When the lower door of a cabinet shuts, something on it has to lift a locking pin by 14 mm and hold it there. Measure from the door's inner face, door shut. The pin is upright, 10 mm in diameter, its foot rounded by 1.5 mm, with its axis 35 mm behind that face. It slides freely in a rail and drops by its own weight, about 0.1 kg, when the door opens. Lifted, its foot is 21 mm below the rail's underside. The door swings on an upright hinge 677 mm to the side, so the part arrives almost straight from the front. It is fixed to the 2 mm steel door before coating. Indoors, a few operations a year; 400 parts a year.

The job is a cam with one slope and one rest, and the load is only the pin's weight. A flat profile in 4 mm S235 does it: laser-cut, tumbled to take off the burr, welded to the door by its edge and coated with it.

The top is level out to 38 mm from the door, about as far as the flat of the pin's foot reaches, so the lifted pin stands on a flat and doesn't push the door open. From there the edge falls 18 mm to the tip, 85 mm from the door, at a slope of 22°. The dropped pin hangs 14 mm low, so the ramp's tip starts 4 mm beneath it and can't strike its side. A 10 mm radius joins slope and rest.

The plate is 50 mm high at the door and tapers to 7 mm at the tip. That gives a long weld where the overhang is held.

CAD program (FreeCAD, mm):

```python
"""Door ramp. On the cable door; lifts the door pin as that door shuts. Origin on the door's inner face."""

import FreeCAD as App
import Part
from FreeCAD import Vector

SHEET = 2
PROUD = 22
HOOK_THICK = 4
DOOR_PIN_AT = (216, 15)
DOOR_PIN_D = 10
DOOR_PIN_LIFT = 14
O = (0, 0)


def prism(points, start, end):
    """Extrudes a closed outline of y, z points along x; a third number rounds that corner."""
    corners = [Vector(start, p[0], p[1]) for p in points]
    face = Part.Face(Part.makePolygon(corners + corners[:1]))
    solid = face.extrude(Vector(end - start, 0, 0))
    for y, z, radius in (p for p in points if len(p) > 2):
        middle = Vector((start + end) / 2, y, z)
        solid = solid.makeFillet(radius, [e for e in solid.Edges if e.CenterOfMass.distanceToPoint(middle) < 0.001])
    return solid


level = PROUD - SHEET + DOOR_PIN_AT[1] + DOOR_PIN_D / 2
part = prism([O, (level, 0, 10), (level + 45, -DOOR_PIN_LIFT - 4, 2), (level + 45, -25, 2), (0, -50)], -HOOK_THICK / 2, HOOK_THICK / 2)

result = part
Part.show(result)
```
